Outdoor insulation for a straight 12 kV bushing that lies horizontally. Positions are along its axis, from the middle of the breaker.

1. It covers a cast-epoxy cone, radius 27 mm at 318 and 19 mm at 468 mm. A live 20 mm rod leaves the cone at 468; a resin shoulder, then earthed metal, lie inward of 318.
2. The surface path from 318 to 468 must be at least 300 mm, in polluted air, rain and sun.
3. No moisture may creep between it and the epoxy.
4. After it is made, a metal clamp ring with a 96 mm bore has to pass over it.
5. 2,000 a year.

The cone is only 150 mm long, so the surface path must be doubled by sheds. I choose silicone, which sheds water and stands sun, and inject it straight onto the primed epoxy, so that the joint is a bond and not a fit.

A 3 mm skin covers the cone. Six sheds stand on it, 23 mm apart, with radii falling from 51 to 42 mm as the cone narrows. Along the finished profile the path is about 335 mm. Five sheds would leave about 308, hardly any margin.

The two largest sheds are wider than the clamp ring's bore, by 3 and 2 mm in radius. Silicone bends out of its way; rigid resin would not.

Each shed is 4 mm thick at its rim and thicker at its root. Both flanks lean, so a mould split along the axis draws off them. Rims are rounded to 1.8 mm and roots to 3 mm, which leaves no sharp corner to tear or hold dirt.

The model, in CadQuery:

```python
"""Straight sheds."""

import cadquery as cq

NECK_R = 30
TIP_R = 22
SKIN = 3
STRAIGHT_SHEDS = (318, 327, 23, 468)  # neck, first shed, pitch, tip
SHED_R = (51, 50, 48, 46, 44, 42)


def make_sheds(neck, first, pitch, tip):
    def trunk(z):
        return NECK_R + (TIP_R - NECK_R) * (z - neck) / (tip - neck), z

    points = [(NECK_R - SKIN, neck), trunk(neck)]
    for k, r in enumerate(SHED_R):
        z = first + k * pitch
        points += [trunk(z - 3.5), (r, z - 2), (r, z + 2), trunk(z + 9)]
    points += [trunk(tip), (TIP_R - SKIN, tip), points[0]]

    rims = cq.selectors.BoxSelector((NECK_R + 1, neck, -1), (max(SHED_R) + 1, tip, 1))
    roots = cq.selectors.BoxSelector((0, neck + 1, -1), (NECK_R + 1, tip - 1, 1))
    section = (
        cq.Sketch()
        .polygon(points)
        .vertices(rims)
        .fillet(1.8)
        .reset()
        .vertices(roots)
        .fillet(3)
        .reset()
    )
    return cq.Workplane("XZ").placeSketch(section).revolve(360, (0, 0, 0), (0, 1, 0))


result = make_sheds(*STRAIGHT_SHEDS)
```
